A camera gimbal floats on four soft silicone dampers, two on each side of a forked nose. Your part joins the two upper ends on one side to the nose moulding above.

Take the moulding's screw boss as datum. It is 3.8 mm across at its face, points down, and is bored for a 1.6 mm tapping screw. A locating peg of 1.2 mm stands 4.5 mm behind it. The dampers hang 10 mm in front and 10 mm behind, all on one line. Each is drawn through by its head and sits with a 2.2 mm neck; the neck's length will be moulded to suit you.

The channel in the nose is 7.5 mm wide, centred on that line, and narrows to 7 mm at 13 mm in front of the boss. In a hard landing each damper pulls down with about 2 N, and the hanger should not add noticeable spring of its own. It is used outdoors. We need 40,000 a year, and one shape should serve both sides.

All four features lie on one line and in one plane, so a flat strip does the job. It is symmetrical about that line and fits left and right alike.

Sheet of 0.5 mm in stainless 304 is stiff enough. The dampers pull it away from the boss, so it hangs on the screw's head and is weakest across the screw hole. Over the full 10 mm, 2 N bends it with 20 N mm: at most 133 MPa on the 3.6 x 0.5 mm beside the hole, where 304 yields at about 205 MPa, and about 0.06 mm of sag. A plastic strip would have to be much thicker, and the damper's neck longer.

The strip is 5.4 mm wide, for clearance in the channel, which is 7 mm at the strip's front end, and 25.4 mm long with rounded corners. It has two 2.2 mm eyes for the dampers, a 1.8 mm screw hole and a 1.3 mm hole for the peg, which keeps it from turning on its single screw.

A compound die pierces and blanks it in one stroke. Tumbling then takes off the burrs, which would cut silicone.

The model, in CadQuery:

```python
"""Damper hanger. The holes lie along x = 0, with the front toward -y. The boss's axis is at y = -34, and its face bears on the top, z = 0.5."""

import cadquery as cq

CLEAR = 1.8
DAMPER_YS = (-44, -24)
DAMPER_NECK = 2.2
HANGER_T = 0.5
HANGER_SCREW_Y = -34
HANGER_PEG_Y = -29.5

HANGER_HOLES = [*[(y, DAMPER_NECK) for y in DAMPER_YS], (HANGER_SCREW_Y, CLEAR), (HANGER_PEG_Y, 1.3)]

result = (
    cq.Workplane("XY", origin=(0, sum(DAMPER_YS) / 2, 0))
    .rect(2 * 2.7, DAMPER_YS[1] - DAMPER_YS[0] + 2 * 2.7)
    .extrude(HANGER_T)
    .edges("|Z")
    .fillet(1.5)
)
for y, d in HANGER_HOLES:
    result = result.faces(">Z").workplane(origin=(0, y, HANGER_T)).hole(d)
```
